- Foot of one of four posts that carry a 300 kg welding source on a robot carriage.
- Datum: the post's axis, on the carriage's top face.
- Post: square steel tube, 100 x 100 x 5, 186 mm long, closed at its top by a welded cap.
- Carriage: 36 mm steel plate with M10 threads, 21 mm deep, at x = ±46, y = ±72, and a 6.6 mm drain hole on the axis.
- Load on one post when the carriage hits its buffers: 4.5 kN down or 3 kN up, with 1.3 kN along y acting 218 mm up.
- The posts must come off with a hexagon key. They are painted, and no water or paint may stay inside them.
- 160 a year.

The post is removable, so it needs a flange with screws that a key can reach. The shoe is S235 plate, 130 x 176 x 12 mm, laser cut with 6 mm corners and welded to the tube.

It is longer along y, because the crash load tips the post that way. The screws stand 22 mm outside the tube's faces there, which leaves 14 mm between screw head and tube for the weld.

The worst screw sees about 3 / 4 + 1.3 x 218 / 144 / 2 = 1.7 kN. Two of them bend the plate at the tube's face with 75 N m, or 24 MPa.

The four 11 mm holes are drilled after welding, so the pattern still fits the carriage. A 20 mm hole in the middle opens the capped tube to the drain below, even if the post sits a little off.

The part in FreeCAD (millimetres):

```python
"""Pedestal shoe."""

import FreeCAD as App
import Part
from FreeCAD import Vector

CLEAR = {5: 5.5, 6: 6.6, 8: 9, 10: 11, 12: 13.5, 16: 17.5}
END_R = 6
SHOE_W, SHOE_L, SHOE_T, SHOE_GRID, VENT = 130, 176, 12, (92, 144), 20
SIDES = (1, -1)


def grid(across, along, at=(0, 0)):
    return [(at[0] + i * across / 2, at[1] + j * along / 2) for i in SIDES for j in SIDES]


def on_top(places, z):
    return [Vector(x, y, z) for x, y in places]


def drill(body, mouths, d, depth):
    holes = [Part.makeCylinder(d / 2, depth, mouth, Vector(0, 0, -1)) for mouth in mouths]
    return body.cut(holes) if holes else body


shoe = Part.makeBox(SHOE_W, SHOE_L, SHOE_T, Vector(-SHOE_W / 2, -SHOE_L / 2, 0))
corners = [e for e in shoe.Edges if abs(e.tangentAt(e.FirstParameter).z) > 0.99]
shoe = shoe.makeFillet(END_R, corners)
shoe = shoe.cut(Part.makeCylinder(VENT / 2, SHOE_T))
shoe = drill(shoe, on_top(grid(*SHOE_GRID), SHOE_T), CLEAR[10], SHOE_T)

result = shoe
Part.show(result)
```
